- Main mass of the loose weight on a pressure cooker's vent. The finished weight must be 78 g, and its other pieces come to about 16 g.
- Heights from the underside of the vent tube's hexagon, weight at rest.
- Vent tube: 8 mm across, up to 24 mm, where it opens; a hexagon 17.3 mm over its corners reaches up to 5 mm.
- A pin closes the tube. Its 6 mm collar bears up against the core at 28.5 mm, and its 4 mm shank is riveted over at 35 mm.
- A wire clip lies round the tube's waist: two 1 mm legs, 6.8 mm apart inside, at 13.2 mm.
- Plastic cap: a sleeve of 13.9 mm bore above 28.5 mm; lower down, ribs leave 22.8 mm. Four lugs, formed after assembly, reach in to 10 mm from the axis between 7.5 and 9 mm.
- When it lifts, steam from a 3.5 mm bore must escape sideways.
- Wet steam. 200,000 a year.

Sixty-two grams must fit inside 22.8 mm, round a tube. Brass at 8.5 g/cm³ does it with a 22 mm cylinder from 7 to 28.5 mm and a spigot above. The same shape in steel would be 4 to 5 g short. C360 turns cleanly, and nickel plating guards it against the steam.

The bore is 8.4 mm, 0.2 mm clear of the tube on each side, so the weight can lift and turn freely. It stops at 28.5 mm, where the pin's collar bears; a 4.1 mm hole takes the shank.

The spigot is 14 mm across, a press fit in the cap's sleeve, and knurled to grip it; the knurl is drawn smooth. At the bottom a rebate, 19.6 mm across and 2 mm high, gives the lugs an edge to hook under.

Two sawn slots, 1.2 mm high, break into the bore and let the clip's legs reach the tube. Four 3 mm holes at 24.5 mm, just above the tube's mouth, give steam 28 mm², three times the vent's 9.6 mm².

The part in CadQuery (millimetres):

```python
"""Weight core."""

import cadquery as cq

CHAMFER = 0.5
CORE_D, CORE_Z, SPIGOT_D, CORE_TOP, CORE_BORE, EXIT_D, EXIT_Z = 22, (7, 28.5), 14, 35, 8.4, 3, 24.5
RETAINER_GAP = 6.8
RETAINER_Z = 13.2
SLOT_W = 1.2
PIN_HOLE = 4.1
REBATE_D, REBATE_H = 19.6, 2


bottom, shoulder = CORE_Z
core = (
    cq.Workplane("XY", origin=(0, 0, bottom))
    .circle(REBATE_D / 2)
    .extrude(REBATE_H)
    .faces(">Z")
    .workplane()
    .circle(CORE_D / 2)
    .extrude(shoulder - bottom - REBATE_H)
    .faces(">Z")
    .edges()
    .chamfer(CHAMFER)
    .faces(">Z")
    .workplane()
    .circle(SPIGOT_D / 2)
    .extrude(CORE_TOP - shoulder)
    .faces(">Z")
    .edges()
    .chamfer(CHAMFER)
    .faces("<Z")
    .workplane()
    .cboreHole(PIN_HOLE, CORE_BORE, shoulder - bottom)
)

# slots for the retainer's legs
slots = (
    cq.Workplane("XY", origin=(0, 0, RETAINER_Z))
    .pushPoints([(0, side * (RETAINER_GAP + CORE_D) / 2) for side in (1, -1)])
    .box(CORE_D, CORE_D, SLOT_W)
)
core = core.cut(slots)

for plane in ("XZ", "YZ"):
    core = core.cut(cq.Workplane(plane, origin=(0, 0, EXIT_Z)).circle(EXIT_D / 2).extrude(CORE_D, both=True))

result = core
```
